The iron of an induction rotor is wanted for a two-pole, 50 Hz drum motor, to carry the stator's field and hold a cage of aluminium that is die-cast through it. The stator is 80 mm long with a 46 mm bore and 24 slots, and the air gap is to be 0.3 mm; the shaft's seat is 20.02 mm before knurling, and the cage's end rings cover each end face from 26.4 to 44.4 mm in diameter. It runs in oil at up to 3,000 rpm, gives 3.7 Nm at starting, must start smoothly from any position with the belt loaded, and is needed 1,500 times a year.

A solid rotor would let eddy currents flow along its length, so the core is a stack of 160 sheets, 0.5 mm thick, stamped from M400-50A and interlocked. It is as long as the stator, 80 mm. Its outside is ground to 45.4 mm once it sits on the shaft, because 0.3 mm of gap leaves little room for run-out.

The cage gets 18 drop-shaped slots. They widen outward so that the teeth between them stay 3.4 mm wide and carry the flux evenly, and they all lie under the end rings. Toward the 20 mm bore 3.8 mm of iron remains.

The slots are closed by a bridge of 0.8 mm, which keeps the melt in during casting.

Over the core's length the slots twist by 15 degrees, one stator slot (360 / 24). Each bar then always lies under a full slot pitch, so the rotor has no preferred position in which it would stick at starting.

The model, in build123d:

```python
"""Rotor core."""

import math
from build123d import *

STATOR_BORE = 46
STACK = 80
AIR_GAP = 0.3
SLOTS = 24
BARS = 18
BAR_CENTRES = (14.6, 20.1)
ROTOR_TOOTH = 3.4
SKEW = 360 / SLOTS  # the bars twist by one stator slot
CORE_BORE = 20


def polar(r, angle):
    return r * math.cos(math.radians(angle)), r * math.sin(math.radians(angle))


def spaced(count, first=0):
    return [first + 360 * i / count for i in range(count)]


ROTOR_D = STATOR_BORE - 2 * AIR_GAP


def rotor_bars():
    """Drop-shaped, between parallel teeth."""
    lean = 180 / BARS
    ends = [(r, r * math.sin(math.radians(lean)) - ROTOR_TOOTH / 2) for r in BAR_CENTRES]
    flank = [Vector(r, 0) + Vector(polar(radius, 90 + lean)) for r, radius in ends]
    with BuildSketch() as drop:
        Polygon(*[(p.X, -p.Y) for p in flank], *[(p.X, p.Y) for p in flank[::-1]], align=None)
        for r, radius in ends:
            with Locations((r, 0)):
                Circle(radius)
    bar = Solid.extrude_linear_with_rotation(drop.face(), (0, 0, 0), (0, 0, STACK), SKEW)
    return [Rot(0, 0, a) * bar for a in spaced(BARS)]


d = ROTOR_D

with BuildPart() as core:
    with BuildSketch():
        Circle(d / 2)
        Circle(CORE_BORE / 2, mode=Mode.SUBTRACT)
    extrude(amount=STACK)
    add(rotor_bars(), mode=Mode.SUBTRACT)

result = core.part
```
